- Back and floor of an open bin at a cart's side, which stores two hand controls: 200 x 70 x 50 and 180 x 60 x 40, lying side by side, under 1 kg together.
- The bin's front and sides are one folded piece, 290 wide outside, that stands on this part's floor and is joined to it.
- Datum: the bin's underside and middle.
- Behind it hang two steel channels, 40 wide, at ±125, drilled for M6 at heights 70 and 180. Bolts go in from behind, where a spanner reaches.
- One control's cable comes down behind the bin on one side and enters through an M20 strain-relief gland. Users tug on it.
- Forty a year.

One sheet can make both back and floor with a single bend, so the bottom corner that carries the weight has no weld at the back. I use 2.28 DC01, which bends cleanly at a 2.4 radius and takes paint.

The floor is 150 deep. The two controls need 130 across, so they lie flat with a little room. The back is 290 wide and rises to 200, which covers the upper bolts at 180.

Bolts come from behind, so the nuts must be fixed in the sheet. Four 8.7 holes take M6 clinch nuts and leave nothing loose inside the bin.

The gland's 20.5 hole is at height 165, 75 from the middle on the cable's side. That is about 50 from an upper bolt, so a tug goes mostly into the channel and does not flex the open sheet. It also lets the spare cable fall into the bin from above.

CAD program (build123d, mm):

```python
"""Bin back. The bin's back with its floor.

Drawn lying on its back: the back's rear face is z = 0 with its middle at the origin, y is up, and the bin's underside is y = -100.
So the floor that folded() speaks of is the bin's back, and its one wall is the bin's floor.
"""

from build123d import *

SHEET = 2.28
BEND_R = 2.4
GLAND_HOLE = 20.5
BIN_Y, BIN_W, BIN_D, BIN_Z, BIN_H, BIN_RISE = -65, 290, 150, 160, 155, 45
BIN_HANGER, BIN_BOLT_ZS = (40, 35, 5), (230, 340)  # channel U 40
ANCHOR_Y = -140
ANCHOR_Z = 325
CLINCH = {3: (4.2, 6.3, 1.5), 6: (8.7, 11, 4)}  # self-clinching nuts: shank, body, height
BIN_HANGER_Y = (BIN_W - BIN_HANGER[0]) / 2


def oblong(x0, x1, y0, y1):
    return [(x0, y0), (x1, y0), (x1, y1), (x0, y1)]


def folded(length, width, walls, t=SHEET, r=BEND_R):
    """Sheet with its floor's outside on z = 0 and walls bent up. walls: {side (x, y): (height, flare toward +y)}."""
    x0, x1 = (s * (length / 2 - (r + t) * ((s, 0) in walls)) for s in (-1, 1))
    y0, y1 = (s * (width / 2 - (r + t) * ((0, s) in walls)) for s in (-1, 1))
    with BuildPart() as part:
        with BuildSketch():
            Polygon(*oblong(x0, x1, y0, y1), align=None)
        extrude(amount=t)
        for (dx, dy), (height, flare) in walls.items():
            span, along = (y1 - y0 if dx else x1 - x0), Vector(-dy, dx)
            start = Vector(x1 if dx > 0 or dy > 0 else x0, y1 if dy > 0 or dx < 0 else y0)
            with BuildSketch(Plane(start, x_dir=(dx, dy, 0), z_dir=-along)):
                with Locations((0, r + t)):
                    Circle(r + t)
                    Circle(r, mode=Mode.SUBTRACT)
                Rectangle(r + t, r + t, align=Align.MIN, mode=Mode.INTERSECT)
            extrude(amount=span, dir=along)
            with BuildSketch(Plane(start + Vector(dx, dy) * r, x_dir=along, z_dir=(dx, dy, 0))):
                Polygon((0, r + t), (span, r + t), (span + flare * (dx > 0), height), (-flare * (dx < 0), height), align=None)
            extrude(amount=t)
    return part.part


BIN_NUTS = [(s * BIN_HANGER_Y, z - BIN_Z - (BIN_H + BIN_RISE) / 2, SHEET) for s in (-1, 1) for z in BIN_BOLT_ZS]
ANCHOR_HOLE = (BIN_Y - ANCHOR_Y, ANCHOR_Z - BIN_Z - (BIN_H + BIN_RISE) / 2, SHEET)

height = BIN_H + BIN_RISE
with BuildPart() as back:
    add(folded(BIN_W, height, {(0, -1): (BIN_D, 0)}))
    with Locations(*BIN_NUTS):
        Hole(CLINCH[6][0] / 2)
    with Locations(ANCHOR_HOLE):
        Hole(GLAND_HOLE / 2)

result = back.part
```
